- Ties four bracing struts to a lifting column, and carries the foot of the bellows above.
- Datum: column axis, at the collar's underside; z up.
- Column: milled to 159 mm square here, but its corners stay as on the 160 mm section, radius 8. The collar comes on from above.
- Struts: on the diagonals, leaning 19.5 degrees out and down. Eye centres at radius 139, z 11; the eye is 24 mm across, its ball 12 mm wide, with an 8 mm pull-out pin. Each strut is turned like a turnbuckle to set the column plumb.
- Each strut pulls or pushes up to 1.2 kN.
- M6 screws pass in from both x sides at y ±34, z 26, into a plate inside the column.
- The bellows' frame, 204 mm square, lies at z 35. Its M4 threads are at (±38, ±90) and (±90, ±20), reached only from below.
- Indoors; 4 a year.

Four struts meet the column here. Turning them sets it plumb and takes up the play in the pins; they then pull against each other, so one piece should hold all the holes. I mill it from 6061 plate and ream the pin holes through both cheeks in a jig.

The ring is 35 mm high. Its opening is 159.2 mm square, with relief at the corners where the column is still full size, and a 0.5 mm lead-in below.

Each fork is 34 mm wide with a 12.4 mm slot for the ball. That leaves cheeks of 10.8 mm, and 1,200 / (2 × 10.8 × 8) = 7 MPa under the pin. The slot runs in to radius 123, 4 mm behind the eye, and its mouth is chamfered to guide the strut in. The forks are milled down to 27 mm, 8 mm below the bellows' frame.

The M6 heads are sunk in the sides. Eight M4 holes come up from below, so the bellows can be freed and lifted without moving the collar.

The model, in FreeCAD:

```python
"""Collar. Four forks on the diagonals take the struts' eyes."""

import math
import FreeCAD as App
import Part
from FreeCAD import Vector

CLEAR = {3: 3.4, 4: 4.5, 5: 5.5, 6: 6.6, 8: 9, 10: 11}
SPOTFACE = {4: 8, 5: 10, 6: 11, 8: 15, 10: 18}
LEAD_IN = 0.5
COLUMN = 160
COLUMN_R = 8
COLUMN_SEAT, SEAT_PLAY, CORNER_RELIEF = 159, 0.2, 1.5  # the extrusion is milled to this size from the collar up
COLLAR_Z, COLLAR_H, COLLAR, COLLAR_FACE = 880, 35, 196, 112
FORK_W, FORK_H, FORK_REACH, FORK_STEP, FORK_SLOT, FORK_LEAD_IN = 34, 27, 153, 118, 12.4, 1
EYE_R, EYE_Z, PIN_HOLE = 139, 891, 8.1  # the struts' upper eyes lie on the diagonals
DIAGONALS = (45, 135, 225, 315)
GUIDE_SCREW_Y = 34
COLLAR_SCREW_Z = 906
SEAT_HOLES = [(x * a, y * b) for a, b in ((38, 90), (90, 20)) for x in (-1, 1) for y in (-1, 1)]
SEAT_SINK = 4.4
UP = Vector(0, 0, 1)
FAR = Vector(0, 1, 0)
SIDES = (-1, 1)


def outline(*corners):
    """A face through corners (x, y, radius)."""
    points, edges, ends = [Vector(x, y, 0) for x, y, r in corners], [], []
    for k, p in enumerate(points):
        r = corners[k][2]
        a = (points[k - 1] - p).normalize()
        b = (points[(k + 1) % len(points)] - p).normalize()
        half = a.getAngle(b) / 2
        ends.append((p + a * (r / math.tan(half)), p + (a + b).normalize() * (r / math.sin(half) - r), p + b * (r / math.tan(half))))
    for k, (first, middle, after) in enumerate(ends):
        edges.append(Part.makeLine(ends[k - 1][2], first))
        edges.append(Part.Arc(first, middle, after).toShape())
    return Part.Face(Part.Wire(edges))


def on_diagonals(shape):
    return [shape.rotated(Vector(0, 0, 0), UP, a) for a in DIAGONALS]


def counterbored(m, through, sink, at, direction):
    return [Part.makeCylinder(CLEAR[m] / 2, through, at, direction), Part.makeCylinder(SPOTFACE[m] / 2, sink, at, direction)]


notch = (COLLAR + COLLAR_FACE) / 2 / math.sqrt(2)  # how far out the forks' sides begin
shoulder = (COLLAR - COLLAR_FACE) / 2 / math.sqrt(2)
half = [(notch, -shoulder, 5), (notch, -FORK_W / 2, 6.5), (FORK_REACH, -FORK_W / 2, 2)]
fork = [*half, *[(x, -y, r) for x, y, r in half[::-1]]]
corners = []
for a in DIAGONALS:
    for x, y, r in fork:
        p = App.Rotation(UP, a).multVec(Vector(x, y, 0))
        corners.append((p.x, p.y, r))
collar = outline(*corners).extrude(UP * COLLAR_H)

seat = (COLUMN_SEAT + SEAT_PLAY) / 2
cuts = [outline(*[(x * seat, y * seat, COLUMN_R) for x, y in ((-1, -1), (1, -1), (1, 1), (-1, 1))]).extrude(UP * COLLAR_H)]
relief = COLUMN / 2 - (COLUMN_R - CORNER_RELIEF)  # the column's corners stay as extruded
cuts += [Part.makeCylinder(COLUMN_R, COLLAR_H, Vector(x * relief, y * relief, 0)) for x in SIDES for y in SIDES]

slot_end, slot_y = EYE_R - 16, FORK_SLOT / 2
slot_sides = Part.makePolygon([
    Vector(slot_end + slot_y, -slot_y, 0),
    Vector(FORK_REACH - FORK_LEAD_IN, -slot_y, 0),
    Vector(FORK_REACH + FORK_LEAD_IN, -slot_y - 2 * FORK_LEAD_IN, 0),
    Vector(FORK_REACH + FORK_LEAD_IN, slot_y + 2 * FORK_LEAD_IN, 0),
    Vector(FORK_REACH - FORK_LEAD_IN, slot_y, 0),
    Vector(slot_end + slot_y, slot_y, 0),
])
slot_round = Part.Arc(Vector(slot_end + slot_y, slot_y, 0), Vector(slot_end, 0, 0), Vector(slot_end + slot_y, -slot_y, 0)).toShape()
cuts += on_diagonals(Part.Face(Part.Wire(slot_sides.Edges + [slot_round])).extrude(UP * COLLAR_H))
collar = collar.cut(cuts).removeSplitter()

# the long straight edges at the bottom are those of the column's seat
seat_edges = [e for e in collar.Edges if isinstance(e.Curve, (Part.Line, Part.LineSegment)) and abs(e.CenterOfMass.z) < 1e-4 and e.Length > COLLAR_FACE + 1]
collar = collar.makeChamfer(LEAD_IN, seat_edges)

cuts = on_diagonals(Part.makeBox(FORK_REACH, FORK_W + 2, COLLAR_H, Vector(FORK_STEP, -FORK_W / 2 - 1, FORK_H)))
cuts += on_diagonals(Part.makeCylinder(PIN_HOLE / 2, FORK_W, Vector(EYE_R, -FORK_W / 2, EYE_Z - COLLAR_Z), FAR))
for s in SIDES:
    for e in SIDES:
        at = Vector(s * COLLAR / 2, e * GUIDE_SCREW_Y, COLLAR_SCREW_Z - COLLAR_Z)
        cuts += counterbored(6, (COLLAR - COLUMN_SEAT) / 2, 7, at, Vector(-s, 0, 0))
for x, y in SEAT_HOLES:
    cuts += counterbored(4, COLLAR_H, SEAT_SINK, Vector(x, y, 0), UP)
collar = collar.cut(cuts).removeSplitter()

result = collar
Part.show(result)
```
